Two of these steer the cylinders in each hand valve, so we need 6,000 a year. Measure x from the middle of the 16 mm ground bore.

The bore's edges, the same on both sides: centre passage from 1.5, pressure feed 11.5 to 19, work port 22.5 to 29.5, tank from 33. Stroke is ±5 mm. At rest the centre passes 45 L/min and the work ports are shut against 250 bar; flow must build up gradually.

O-rings 16 × 2 run on it at x ±42 to ±45. A lever's 8.85 mm ball drives it at x 69, centred 4 mm above the axis, with up to 1.2 kN, and must keep it from turning. At x -56.5 it butts on a spring seat bored 16.25 mm and takes an M6 shoulder screw with 11 mm of thread.

Its lever end lives in grease, outdoors. Our grinding holds ±5 micrometres.

Only a close metal fit shuts the work ports, so the surface must be hard and true. The spool is turned from 16MnCr5, case hardened, ground to 15.972 mm and plated with 8 µm of nickel against rust. That leaves 6 µm of radial clearance, closer than the grinding tolerance allows unsorted, so spools are matched to bores. The tail thread stays soft.

The centre recess spans x ±3.5 and opens 2 mm at rest, about 100 mm². The outer recesses run from 22 to 30 and leave 3 mm of cover at each edge. Paired notches reach 1.5 mm into the lands from the outer recesses and 2 mm from the centre recess, so flow changes by degrees. Waists are 10 mm thick.

Grooves 0.3 mm deep even out the pressure round the lands. A 9 mm cross hole takes the ball; since the ball sits off the axis, it also stops the spool from turning.

The model, in FreeCAD:

```python
"""Spool."""

import FreeCAD as App
import Part
from FreeCAD import Vector
from math import radians, tan

M6 = (6, 1, 5)
POINT = 140  # drill point
BORE = 16
END_X = 45
CENTRE = (3, 7.5)
BRIDGE = (13, 17.5)
TANK = (34.5, 39)
EDGE_STOCK = 1.5
CENTRE_EDGE, FEED_EDGE, TANK_EDGE = CENTRE[0] - EDGE_STOCK, BRIDGE[1] + EDGE_STOCK, TANK[0] - EDGE_STOCK
SPOOL_PLAY, NICKEL = 0.012, 0.008  # plated spools are gauged and matched to their bores at assembly
SPOOL_D = BORE - SPOOL_PLAY - 2 * NICKEL  # as ground
WAIST_D, WAIST_R, SPOOL_NOSE, LEAD_IN = 10, 1, 77.5, (1.5, 0.6)
LAP, BYPASS = 3, 2  # in neutral: cover of the work ports, opening of the centre
WORK_RECESS, CENTRE_RECESS = (FEED_EDGE + LAP, TANK_EDGE - LAP), CENTRE_EDGE + BYPASS
RECESSES = [(-WORK_RECESS[1], -WORK_RECESS[0]), (-CENTRE_RECESS, CENTRE_RECESS), WORK_RECESS]
GROOVES, GROOVE_W, GROOVE_DEPTH = [side * x for side in (-1, 1) for x in (9, 12, 15, 35)], 0.7, 0.3  # pressure balancing
WORK_NOTCH, CENTRE_NOTCH, NOTCH_FLOOR = (5, 1.5), (3, 2), 6
NOTCHED_EDGES = [(CENTRE_RECESS, 1, *CENTRE_NOTCH), (WORK_RECESS[0], -1, *WORK_NOTCH), (WORK_RECESS[1], 1, *WORK_NOTCH)]
NOTCHES = [(side * (x + way * (reach - d / 2)), d) for x, way, d, reach in NOTCHED_EDGES for side in (-1, 1)]
SOCKET_D, SOCKET_MOUTH, CENTRE_HOLE, TAIL_TAP, TAIL_DRILL = 9, 12, 3, 14, 16
RETAINER_T = 2
SEAT_L = 12
SEAT_FLOOR = 2.5
PACK_X = -END_X - RETAINER_T
SPOOL_TAIL = PACK_X - SEAT_L + SEAT_FLOOR
LEVER_X = 69


def spun(corners):
    """A round piece about X, from (x, radius) corners."""
    outline = Part.makePolygon([Vector(x, y, 0) for x, y in corners + corners[:1]])
    return Part.Face(outline).revolve(Vector(0, 0, 0), Vector(1, 0, 0), 360)


def point(d):
    """Height of a drill's cone."""
    return d / 2 / tan(radians(POINT / 2))


def tapped(thread, tap, drill, x):
    """A blind tapped hole along +X, from x."""
    r, core = thread[0] / 2, thread[2] / 2
    return spun([(x, 0), (x, r), (x + tap, r), (x + tap, core), (x + drill, core), (x + drill + point(2 * core), 0)])


def ring(start, end, radius):
    """A ring about X that turns the spool down to a radius."""
    return spun([(start, radius), (start, BORE), (end, BORE), (end, radius)])


r, (length, step) = SPOOL_D / 2, LEAD_IN
spool = spun([(SPOOL_TAIL, 0), (SPOOL_TAIL, r - step), (SPOOL_TAIL + length, r), (SPOOL_NOSE - length, r), (SPOOL_NOSE, r - step),
              (SPOOL_NOSE, CENTRE_HOLE / 2), (SPOOL_NOSE - CENTRE_HOLE / 2, 0)])

for start, end in RECESSES:
    recess = ring(start, end, WAIST_D / 2)
    circles = [edge for edge in recess.Edges if isinstance(edge.Curve, Part.Circle)]
    spool = spool.cut(recess.makeFillet(WAIST_R, circles))
for x in GROOVES:
    spool = spool.cut(ring(x - GROOVE_W / 2, x + GROOVE_W / 2, r - GROOVE_DEPTH))

for x, d in NOTCHES:
    notch = Part.makeCylinder(d / 2, BORE, Vector(x, 0, NOTCH_FLOOR))
    spool = spool.cut(notch).cut(notch.mirror(Vector(0, 0, 0), Vector(0, 0, 1)))

spool = spool.cut(Part.makeCylinder(SOCKET_D / 2, BORE, Vector(LEVER_X, 0, -BORE / 2)))
for side in (1, -1):
    mouth = Vector(LEVER_X, 0, side * BORE / 2)
    spool = spool.cut(Part.makeCone(SOCKET_MOUTH / 2, 0, SOCKET_MOUTH / 2, mouth, Vector(0, 0, -side)))

spool = spool.cut(tapped(M6, TAIL_TAP, TAIL_DRILL, SPOOL_TAIL))

result = spool
Part.show(result)
```
